The cutter motor of a robotic mower moves up and down by 60 mm in a carriage. Please design that carriage; it is also part of the wall that keeps water out.

Origin on the spindle, z = 0 at the blades, y rearward; mm. All heights hold with the motor at the top of its travel.
- Motor: 63 across, 74 long, its face at z = 48, four M5 screws from below on a radius of 24, at 45° to the axes. The face also has two holes, 3.2 across and 4 deep, at (±24, 0). The motor's lead leaves at the top and loops over your part's rear edge.
- An aluminium cooling plate lies below z = 45; its 39 mm boss must touch the motor's face.
- Guides: two 8 mm rods at (±60, −55), in flanged bushes 10 across and 7.5 long. The rods' lower sockets reach up to z = 64.
- Lift nut: 10.2 across, at (0, −76), two screws at x = ±8; it pushes with 100 N, and 120 N at peak.
- Lift magnet: 6 across and 3 high, at (0, −99), facing down to the switch that reports the lowest place.
- A bellows grips the outside at z = 149 to 159, 75 across. Lower down, your part passes an 80 mm hole.
- Roof: z = 181 beside the rods, whose upper sockets, 14 across, come down to z = 164; 175 at y = −100, with screw heads at (±24, −94) that hang down to z = 171. Side walls: x = ±73.

The moving parts weigh 25 N, and grass drags at the blades with 20 N. 20,000 a year.

Motor seat and guides have to stay square to each other, so one PA6-GF30 moulding does both jobs: a cup, with a plate at its top that carries the guides and the nut.

Drag acts 144 mm below the middle of the sleeves: 20 × 144 = 2.9 N m. The sleeves are 38 mm long, which sets the bushes 32.5 mm apart, so drag alone puts about 99 N on the lower pair and 79 N on the upper. To keep the plate from twisting, it has a rim 14 mm high beside the sleeves, a web across and a gusset behind each sleeve. The rim drops to 6 mm at the front, under the lower roof.

The cup is 72 mm across at its foot and widens with its draft to 75 mm where the bellows sits. Its 3 mm floor is open in the middle for the cooling boss. An O-ring in a groove round that opening seals against the motor's face, and two pegs set the motor's angle before the screws go in.

The model, in CadQuery:

```python
"""Motor cup. Holds the cutter motor and the deck plate, and is the lift's carriage"""

import math
import cadquery as cq

UP = (0, 0, 1)
DOWN = (0, 0, -1)
WALL = 3.2
COVE, RIB_COVE = WALL / 2, 0.8  # the radius in an inside corner between walls, and at the root of a rib
PILOT = {2.9: 2.5, 3.5: 3.0, 4.2: 3.6}  # by the size of the thread-forming screw
SPINDLE_Y = 10
M5_CLEAR = 5.5
GUIDE_AT = (60, -45)
LIFT_Y = -66
GUIDE_BUSH = (8, 10, 7.5, 15)  # bore, outside, length, flange; sold oversize, and pushed home at each end of the travel
CARRIAGE_Z, SLEEVE = 163, 38  # the carriage's top above the blades; length of its sleeves
CARRIAGE_RIM, CARRIAGE_RAMPS = (6, 14), (-88, -68, 15, 40)  # height of its rim at the ends and at the sides; y where it rises and where it falls again
CARRIAGE_WEB, GUSSET_TIP = (-44, 1.8), (55.5, -13)  # y and thickness of the web across it; where the gusset behind each sleeve ends
DECK_TOP = 45
PLATE_BOSS_D = 39
MOTOR_SCREW_R = 24
MOTOR_Z = 48
MOTOR_PEG = 3
CUP_D, PLATE_T = 72, 3
O_RING = (56, 1.5)
O_RING_GROOVE = (2, 1.15)


def level(outline, z, depth=0):
    """The outline (x, y, radius) at height z, drawn in by depth all round."""
    path = cq.Workplane("XY", origin=(0, 0, z))
    for i, (x, y, radius) in enumerate(outline):
        before, after = outline[i - 1], outline[(i + 1) % len(outline)]
        at = cq.Vector(x, y)
        a = (at - cq.Vector(before[0], before[1])).normalized()
        b = (cq.Vector(after[0], after[1]) - at).normalized()
        out_a, out_b = cq.Vector(a.y, -a.x), cq.Vector(b.y, -b.x)
        centre = at - (out_a + out_b) * (radius / (1 + a.dot(b)))
        start, middle, end = (centre + way.normalized() * (radius - depth) for way in (out_a, out_a + out_b, out_b))
        path = path.lineTo(start.x, start.y) if i else path.moveTo(start.x, start.y)
        path = path.threePointArc((middle.x, middle.y), (end.x, end.y))
    return path.close().val()


def taper(length, draft):
    return abs(length) * math.tan(math.radians(draft))


def slab(outline, z0, z1, depth=0, draft=1.0):
    """The outline at z0, drafted in toward z1."""
    wires = [level(outline, z0, depth), level(outline, z1, depth + taper(z1 - z0, draft))]
    return cq.Workplane(obj=cq.Solid.makeLoft(wires, True))


def across(profile):
    return cq.Workplane("YZ").polyline(profile).close().extrude(300, both=True)


def rod(places, z, d, length):
    return cq.Workplane("XY", origin=(0, 0, z)).pushPoints(places).circle(d / 2).extrude(length)


def post(at, way, d, length, draft=0.6):
    """A boss or core pin of diameter d at its tip, which widens toward its root."""
    return cq.Solid.makeCone(d / 2, d / 2 + taper(length, draft), length, cq.Vector(*at), cq.Vector(*way))


def cored(at, way, d, length):
    """A moulded hole of diameter d at its mouth, which narrows with its depth."""
    return post(at, way, d, length, -0.7)


def rib(a, b, root, tip, thickness):
    """A drafted rib from a to b in plan, of that thickness at its tip."""
    along = cq.Vector(b[0] - a[0], b[1] - a[1])
    wider = 2 * taper(root - tip, 0.6)
    plane = cq.Plane(origin=((a[0] + b[0]) / 2, (a[1] + b[1]) / 2, tip), xDir=along, normal=UP)
    return (
        cq.Workplane(plane)
        .rect(along.Length, thickness)
        .workplane(offset=root - tip)
        .rect(along.Length + wider, thickness + wider)
        .loft(ruled=True)
    )


top, under = CARRIAGE_Z, CARRIAGE_Z - PLATE_T
gx, gy = GUIDE_AT[0], GUIDE_AT[1] - SPINDLE_Y
guides, nut = [(gx, gy), (-gx, gy)], (0, LIFT_Y - SPINDLE_Y)
flank, (web_y, web) = GUIDE_AT[0] + 11, CARRIAGE_WEB
half = [(14, nut[1] - 31, 8), (flank, gy - 9, 14), (flank, gy + 14, 14), (34, 47, 36)]
outline = half + [(-x, y, r) for x, y, r in reversed(half)]
low, high = (top + rise for rise in CARRIAGE_RIM)
side_view = [(-120, under), (-120, low), *zip(CARRIAGE_RAMPS, (low, high, high, low)), (60, low), (60, under)]

foot, tip = top - SLEEVE + 2, GUSSET_TIP[1] + 1
gusset = rib((gx - 0.6, gy + 6), GUSSET_TIP, under + 1, foot, 1.6).intersect(
    across([(gy, foot), (gy + 9, foot), (tip, under - 1), (tip, top), (gy, top)])
)

room = slab(outline, high + 1, top, 2).cut(rib((-flank, web_y), (flank, web_y), top - 1, high + 2, web))
room = room.edges().filter(lambda e: top - 1 <= e.Center().z <= high).fillet(RIB_COVE)

# the plate: its rim is deep beside the sleeves, and low under the roof's screws and the cutter's lead
cup = slab(outline, under, high).cut(room).intersect(across(side_view))
cup = cup.union(post((0, 0, DECK_TOP), UP, CUP_D, under - DECK_TOP + 1, 0.8))
for x, y in guides:
    cup = cup.union(post((x, y, top - SLEEVE), UP, 15, SLEEVE - 1))
cup = cup.union(gusset).union(gusset.mirror("YZ"))
underside = cup.faces("|Z").filter(lambda f: abs(f.Center().z - under) < 0.01).val()
cup = cup.newObject([edge for wire in underside.innerWires() for edge in wire.Edges()]).fillet(RIB_COVE)

for x in (8, -8):
    cup = cup.union(post((x, nut[1], under - 4.4), UP, 5.6, 5))
cup = cup.union(post((0, nut[1] - 23, under - 4), UP, 9.4, 5))

cup = cup.cut(cq.Workplane(obj=post((0, 0, MOTOR_Z), UP, CUP_D - 5.4, top, 0.8)).edges("<Z").fillet(COVE))
for x in (MOTOR_SCREW_R, -MOTOR_SCREW_R):
    cup = cup.union(post((x, 0, MOTOR_Z + 3), DOWN, MOTOR_PEG, 4, 1))  # clock the motor

cup = cup.cut(rod([(0, 0)], DECK_TOP - 1, PLATE_BOSS_D + 0.2, 5))
cup = cup.faces("<Z").edges(cq.selectors.RadiusNthSelector(0)).chamfer(0.8)
cup = cup.cut(
    cq.Workplane("XY", origin=(0, 0, DECK_TOP - 1))
    .polarArray(MOTOR_SCREW_R, 45, 360, 4)
    .circle(M5_CLEAR / 2)
    .extrude(5)
)
cup = cup.cut(
    cq.Workplane("XY", origin=(0, 0, MOTOR_Z - O_RING_GROOVE[1]))
    .circle((sum(O_RING) + O_RING_GROOVE[0]) / 2)
    .circle((sum(O_RING) - O_RING_GROOVE[0]) / 2)
    .extrude(O_RING_GROOVE[1])
)

seat, depth = GUIDE_BUSH[1] - 0.04, GUIDE_BUSH[2] - 0.9
cup = cup.cut(rod(guides, top - depth, seat, depth)).cut(rod(guides, top - SLEEVE, seat, depth))
for x, y in guides:
    cup = cup.cut(cored((x, y, top), DOWN, seat - 0.4, SLEEVE))

cup = cup.cut(rod([nut], under - 6, 10.4, 10)).cut(rod([(0, nut[1] - 23)], under - 5, 6.05, 4))
for x in (8, -8):
    cup = cup.cut(cored((x, nut[1], top + 0.5), DOWN, PILOT[2.9], 10))

result = cup
```
